Each dose drawn from a bottle must be replaced by air, up to 17 mL/s, and this cap covers the opening where the air enters the pump's valve block. Measured from the block's outer face, the hole is M6 x 1, tapped 7.5 mm deep and drilled to 10.5 mm, and a cross duct to the bottle breaks into it from 7.75 mm on; outward, a housing surrounds the cap with a 9.4 mm round opening and has its skin 4.9 mm from the face. Users take the cap out for cleaning, though the opening leaves no room for fingers or a spanner. Vapour and 121 °C steam reach it; 10,000 a year.

The cap is polypropylene, moulded in split halves round a core pin, with its M6 thread cut afterwards.

The head is 9 mm across and 5 mm high, so it fills the opening with 0.2 mm to spare all round and ends about flush with the housing. As nothing can grip it from the side, it has a socket for a 4 mm hexagon key, 3 mm deep.

The shank is 6 mm long and stops 1.75 mm short of the duct. A 1.5 mm neck under the head gives the threading tool its run-out.

Air passes through a central hole that narrows to 1.5 mm, or 1.8 mm². At 17 mL/s it moves at about 9.5 m/s, and ½ x 1.2 x 9.5² is only 54 Pa, which the hand does not feel.

The model, in CadQuery:

```python
"""Vent cap."""

import math
import cadquery as cq

DRAFT = 0.5
VENT_M = 6
VENT_L, VENT_RELIEF, VENT_HEAD_D, VENT_HEAD_H = 6, 1.5, 9, 5

r = VENT_M / 2

head = (
    cq.Workplane("XY")
    .circle(VENT_HEAD_D / 2)
    .extrude(VENT_HEAD_H, taper=1)
    .faces(">Z")
    .edges()
    .fillet(0.6)
)

stem = (
    cq.Workplane("XZ")
    .polyline([
        (0, 0),
        (r - 0.7, 0),
        (r - 0.7, -VENT_RELIEF),
        (r, -VENT_RELIEF),
        (r, 0.7 - VENT_L),
        (r - 0.7, -VENT_L),
        (0, -VENT_L),
    ])
    .close()
    .revolve(360, (0, 0, 0), (0, 1, 0))
)

# The top of the head, looking down into the part
top = cq.Plane(origin=(0, 0, VENT_HEAD_H), xDir=(1, 0, 0), normal=(0, 0, -1))

# A socket for an ISO 2936 key
socket_d = (4 + 2 * 0.08) / math.cos(math.radians(30))  # over corners
hex_socket = cq.Workplane(top).polygon(6, socket_d).extrude(3, taper=DRAFT)

# breathing hole
breathing_hole = cq.Workplane(top).circle(1.7 / 2).extrude(VENT_HEAD_H + VENT_L, taper=DRAFT)

result = head.union(stem).cut(hex_socket).cut(breathing_hole)
```
